This is the rear leg of a welded stand, one design for left and right, 24 a year; it carries 7.8 kN from an air spring and takes a linear motor's push of 1350 N, forward or back, 1000 mm above the floor. With heights from the floor and distances from the leg's axis, a foot plate ends at 60 and a cap begins at 540, the spring's reservoir, 146 across and 2 off the axis both ways, hangs inside down to 440, and 100 mm square rails at heights of 150 and 476 meet the front and inner faces, 110 out, with their centres 40 toward the stand's outside. The motor's bracket bears on the rear face with M10 screws 35 inward at 350 and 480, panel magnets with M6 studs sit at 508 on the rear and outer faces, and two spanners must reach a lock nut at 235 to 250 and a screw head at 262 to 280 from the front.

The reservoir sets the size. A square tube of 220 mm with 10 mm walls leaves at least 25 mm round it, and its flat faces suit the rails and the bracket. Weight hardly matters: even beside the window, 7.8 kN on 6740 mm² is 1.2 MPa.

The motor's push is harder on the wall. About the lower bracket screw it pulls the upper one with 1350 x 650 / 130 = 6.8 kN. The 10 mm wall gives that M10 screw a full diameter of thread, so no nut is needed inside.

The window in the front face is 140 x 80 mm, from 220 to 300 mm above the floor, so both spanners go in at once. It lies between the two side rails.

Four M10 and three M6 threads are placed symmetrically, so one leg fits either side. Holes of 6.6 mm open into the side rails and let the welding gas out. The tube is S235, sawn to 480 mm, milled and welded.

CAD program (CadQuery, mm):

```python
"""Rear leg. z = 0 is its lower end, 60 above the floor; +Y points to the stand's front, so front_catch lies in the rear face."""

import cadquery as cq

LEG_X, LEG, LEG_WALL, LEG_CAP_T = 825, 220, 10, 20
FOOT_Z = (20, 60)
LEG_WINDOW_W, LEG_WINDOW_Z, LEG_WINDOW_R = 140, (220, 300), 20  # behind the side panel: two open spanners go in at once and swing 55 degrees
LEG_VENT_D = 6.6  # through a leg into each side rail: lets the welding gas out, and holds the leg on the mill
FRAME_Z = (100, 526)
TUBE = 100
CATCH_Z = 508
SKIRT_H = 34
BRACKET_X = 790
BRACKET_Z = (330, 500)


def mid(pair):
    return (pair[0] + pair[1]) / 2


def span(pair):
    return pair[1] - pair[0]


TUBE_LEVELS = (FRAME_Z[0] + TUBE / 2, FRAME_Z[1] - TUBE / 2)
LEG_VENTS_Z = [z - FOOT_Z[1] for z in TUBE_LEVELS]
LEG_TOP = FRAME_Z[1] + SKIRT_H
LEG_LENGTH = LEG_TOP - LEG_CAP_T - FOOT_Z[1]
CATCH_LEVEL = CATCH_Z - FOOT_Z[1]


def make_leg():
    bore = (
        cq.Workplane("XY")
        .rect(LEG - 2 * LEG_WALL, LEG - 2 * LEG_WALL)
        .extrude(LEG_LENGTH)
        .edges("|Z")
        .fillet(LEG_WALL)
    )
    window = (
        cq.Workplane("XZ")
        .center(0, mid(LEG_WINDOW_Z) - FOOT_Z[1])
        .rect(LEG_WINDOW_W, span(LEG_WINDOW_Z))
        .extrude(-LEG / 2)
        .edges("|Y")
        .fillet(LEG_WINDOW_R)
    )
    side_catches = cq.Workplane("YZ").center(0, CATCH_LEVEL).circle(6 / 2).extrude(LEG / 2, both=True)
    front_catch = (
        cq.Workplane("XZ")
        .workplane(offset=LEG / 2)
        .center(0, CATCH_LEVEL)
        .circle(6 / 2)
        .extrude(-LEG_WALL)
    )
    vents = (
        cq.Workplane("XZ")
        .pushPoints([(0, z) for z in LEG_VENTS_Z])
        .circle(LEG_VENT_D / 2)
        .extrude(LEG / 2, both=True)
    )
    return (
        cq.Workplane("XY")
        .rect(LEG, LEG)
        .extrude(LEG_LENGTH)
        .edges("|Z")
        .fillet(2 * LEG_WALL)
        .cut(bore)
        .cut(window)
        .cut(side_catches)
        .cut(front_catch)
        .cut(vents)
    )


bracket_holes = (
    cq.Workplane("XZ")
    .workplane(offset=LEG / 2)
    .center(0, mid(BRACKET_Z) - FOOT_Z[1])
    .rarray(2 * (LEG_X - BRACKET_X), 130, 2, 2)  # it serves either side
    .circle(10 / 2)
    .extrude(-LEG_WALL)
)

result = make_leg().cut(bracket_holes)
```
